One side wall of a charging robot's gripping tool carries its sensors. Take z down from the top of a 10 mm carrier plate, x from the tool's axis and y from its middle. The wall stands against the carrier's edge at y 51, on M4 screws at z 5, x −55, −17.5 and 20. Inside, a jaw 32 mm wide at x −25, from z 69 to 148, opens out to y 56. Outside sits a camera, its body from x −66 to 14 and z 77 to 159, on M4 threads at x −51 and −1, z 99, its plug at x 6, z 87. Inside sits an ultrasonic sensor on M4 threads at x 14, z 133 and 149. A Ø26 rod that pushes flaps, with up to 140 N, screws on below at x −50 with an M6. Covers fix to both narrow edges by M3 screws at z 55 and 135. 50 a year.

The opened jaw reaches 5 mm past the wall's inner face, so the wall needs a pocket there. In a 10 mm plate it is 6.5 mm deep, which clears the jaw by 1.5 mm and leaves a 3.5 mm skin. Above the camera the same pocket widens to 75 mm to save weight, inside rims 15 mm wide.

Ten millimetres also gives the edges enough metal for the M3 cover threads, and the lower end enough for the rod's M6. The rod stands in the middle of the thickness, where its thread has the most metal on both sides.

The plate is 105 x 160 mm in 6061. The sunk screws enter from the side away from what they hold: camera screws from inside, ultrasonic sensor and carrier screws from outside. All heads are sunk 5 mm. The camera half covers the ultrasonic sensor's screws, so that sensor goes on first. A Ø9 hole lets the camera's cable in.

It is milled from plate, with the edge holes drilled in a jig.

The model, in CadQuery:

```python
"""Side plate left. z runs down the tool, with the carrier's top at z = 375; x and y are from the tool's axis."""

import cadquery as cq

PITCH = {3: 0.5, 4: 0.7, 5: 0.8, 6: 1.0, 8: 1.25, 10: 1.5, 20: 1.5}
TAP_DRILL = {3: 2.5, 4: 3.3, 5: 4.2, 6: 5.0, 8: 6.8, 10: 8.5}
CLEARANCE = {3: 3.4, 4: 4.5, 5: 5.5, 6: 6.6, 8: 9.0, 10: 11.0}
COUNTERBORE = {3: 6.5, 4: 8.0, 5: 10.0, 6: 11.0, 8: 15.0, 10: 18.0}
J6_FACE = 335
FLANGE_T = 15
SENSOR_L = 25
CARRIER_Z = J6_FACE + FLANGE_T + SENSOR_L
CARRIER_T = 10
CARRIER_HALF = 51
SIDE_T, SIDE_X, SIDE_END, SIDE_SCREWS = 10, (-70, 35), 535, (-55, -17.5, 20)
SIDE_POCKET_DEPTH, SIDE_POCKET_RIM = 6.5, 15
HOOD_SCREWS = (430, 510)
ROD_X = -50
CAMERA_X = -26
CAMERA_Z = 452
CAMERA_SCREW = 25
SONAR_X = 14
SONAR_Z = 500
CAMERA_PLUG = (6, 462)
GUN_X = -25
GUN_Z = 474
GUN_WAIST = (57, 12, 50)
JAW_W = 32
LINER_L = 36
LINER_Z = GUN_Z + (GUN_WAIST[1] + GUN_WAIST[2]) / 2


def rounded_block(x, z, width, height, depth, radius):
    """A block from the plate's inner face outwards, centred on x and z, its corners rounded."""
    return (
        cq.Workplane("XY", origin=(x, CARRIER_HALF, z))
        .box(width, depth, height, centered=(True, False, True))
        .edges("|Y")
        .fillet(radius)
    )


def tap_blind(body, face, places, m, engaged):
    """A blind thread for a screw that enters so far."""
    depth = engaged + 1.5 * PITCH[m]
    return (
        body.copyWorkplane(face)
        .pushPoints(places)
        .cboreHole(TAP_DRILL[m], m, depth, depth + 2 * PITCH[m])
    )


def counterbore(body, face, places, m, sink):
    return body.copyWorkplane(face).pushPoints(places).cboreHole(CLEARANCE[m], COUNTERBORE[m], sink)


CAMERA_HOLES = [(CAMERA_X + x, CAMERA_Z + 22) for x in (-CAMERA_SCREW, CAMERA_SCREW)]
SONAR_HOLES = [(SONAR_X, SONAR_Z + z) for z in (8, 24)]
SIDE_HOLES = [(x, CARRIER_Z + CARRIER_T / 2) for x in SIDE_SCREWS]
SIDE_Y = CARRIER_HALF + SIDE_T

mid_x, mid_y = sum(SIDE_X) / 2, CARRIER_HALF + SIDE_T / 2
inner = cq.Workplane("XZ", origin=(0, CARRIER_HALF, 0))
outer = cq.Workplane("ZX", origin=(0, SIDE_Y, 0))

plate = rounded_block(
    mid_x, (CARRIER_Z + SIDE_END) / 2, SIDE_X[1] - SIDE_X[0], SIDE_END - CARRIER_Z, SIDE_T, 6
)

# a pocket that lightens it and takes the opened jaw
low, high = CARRIER_Z + SIDE_POCKET_RIM + 3, CAMERA_Z
jaw_end = LINER_Z + LINER_L / 2 + 4
pocket = rounded_block(
    mid_x, (low + high) / 2, SIDE_X[1] - SIDE_X[0] - 2 * SIDE_POCKET_RIM, high - low, SIDE_POCKET_DEPTH, 10
).union(rounded_block(GUN_X, (low + jaw_end) / 2, JAW_W + 4, jaw_end - low, SIDE_POCKET_DEPTH, 7))
plate = plate.cut(pocket)

plate = counterbore(plate, outer, [(z, x) for x, z in SIDE_HOLES], 4, 5)

# where the tool covers bear on the side plate's edges
plate = tap_blind(
    plate, cq.Workplane("ZY", origin=(SIDE_X[0], 0, 0)), [(z, mid_y) for z in HOOD_SCREWS], 3, 5.5
)
plate = tap_blind(
    plate, cq.Workplane("YZ", origin=(SIDE_X[1], 0, 0)), [(mid_y, z) for z in HOOD_SCREWS], 3, 5.5
)

# camera, ultrasonic sensor and flap rod
plate = counterbore(plate, outer, [(z, x) for x, z in SONAR_HOLES], 4, 5)
plate = counterbore(plate, inner, CAMERA_HOLES, 4, 5)
plate = plate.copyWorkplane(inner).pushPoints([CAMERA_PLUG]).hole(9)
plate = tap_blind(plate, cq.Workplane("XY", origin=(0, 0, SIDE_END)), [(ROD_X, mid_y)], 6, 10)

result = plate
```
